Please design the pin that joins a diode's inner strap to its outer terminal.

Datum is the strap's top face, with heights upward. The strap is 0.4 mm thick, has a 1.6 mm hole on the axis, and is brazed to the pin. The terminal comes down over the pin with the cap, out of sight, and may start 0.5 mm off centre. Its blind socket has a 2.6 mm bore with a mouth chamfered to 3.1 mm. When seated, the mouth is at 1.25 mm and the floor at 6.2 mm; welding the cap can then lower both by 0.2 mm. The final joint must be made from outside, and the cap hides everything below 3.65 mm.

The pin carries 133 A rms, and 1,700 A for 10 ms, in dry nitrogen up to 180 °C. 200,000 a year are needed.

Current and a blind fit shape this pin. It is OFHC copper wire, 2.5 mm thick, which gives 4.9 mm² and 27 A/mm², and slides into the socket with 0.05 mm a side.

The tip has a 0.3 mm chamfer, so it is 1.9 mm across at the end. Against the 3.1 mm mouth it finds its way from (3.1 - 1.9)/2 = 0.6 mm off centre. It ends at 5.7 mm, and the 0.5 mm left under the socket's floor covers the drop during welding.

A head, 4 mm across and 0.7 mm thick, spreads the braze on the strap and stays 0.35 mm below the socket's mouth even after welding. A 1.5 mm spigot, as long as the strap is thick, centres it. Wire is pointed and headed without chips. The pin stays bare and soft, and the crimp, from 4.1 to 5.2 mm, squeezes it to 2.3 mm.

The part in CadQuery (millimetres):

```python
"""Lead. A headed pin that stands on the strap and is crimped in the terminal's socket.

z = 0 is the diode's seat on its heat sink; the strap's top face, the datum, is at z = 7.9.
"""

import cadquery as cq

HEX_H = 3.1
PEDESTAL_H = 0.8
POCKET_H = 0.3
SOLDER_T = 0.05
DISC_T = 0.5
DIE_T = 0.3
STRAP_T = 0.4
FOLD_R = 0.4
LEAD_D, LEAD_TIP_Z, LEAD_CHAMFER = 2.5, 13.6, 0.3
HEAD_D = 4
HEAD_H = 0.7
SPIGOT_D = 1.5
SOCKET_D = 2.6
CRIMP_Z, CRIMP_L, CRIMP_DEPTH = 12, 1.1, 0.15
PEDESTAL_Z = HEX_H + PEDESTAL_H
POCKET_Z = PEDESTAL_Z - POCKET_H
LOWER_DISC_Z = POCKET_Z + SOLDER_T
DIE_Z = LOWER_DISC_Z + DISC_T + SOLDER_T
UPPER_DISC_Z = DIE_Z + DIE_T + SOLDER_T
STRAP_Z = UPPER_DISC_Z + DISC_T + SOLDER_T
LEAD_Z = STRAP_Z + 3 * STRAP_T + 4 * FOLD_R


def waist(radius, depth):
    """Points of a half section, upward, where the crimp draws it in."""
    top = CRIMP_Z + CRIMP_L
    return [(radius, CRIMP_Z - depth), (radius - depth, CRIMP_Z), (radius - depth, top), (radius, top + depth)]


crimped = True

crimp = waist(LEAD_D / 2, CRIMP_DEPTH - (SOCKET_D - LEAD_D) / 2) if crimped else []
lead = (
    cq.Workplane("XZ")
    .polyline([
        (0, LEAD_Z - STRAP_T), (SPIGOT_D / 2, LEAD_Z - STRAP_T), (SPIGOT_D / 2, LEAD_Z), (HEAD_D / 2, LEAD_Z),
        (HEAD_D / 2, LEAD_Z + HEAD_H), (LEAD_D / 2, LEAD_Z + HEAD_H), *crimp,
        (LEAD_D / 2, LEAD_TIP_Z - LEAD_CHAMFER), (LEAD_D / 2 - LEAD_CHAMFER, LEAD_TIP_Z), (0, LEAD_TIP_Z),
    ])
    .close()
    .revolve(360, (0, 0, 0), (0, 1, 0))
)

result = lead
```
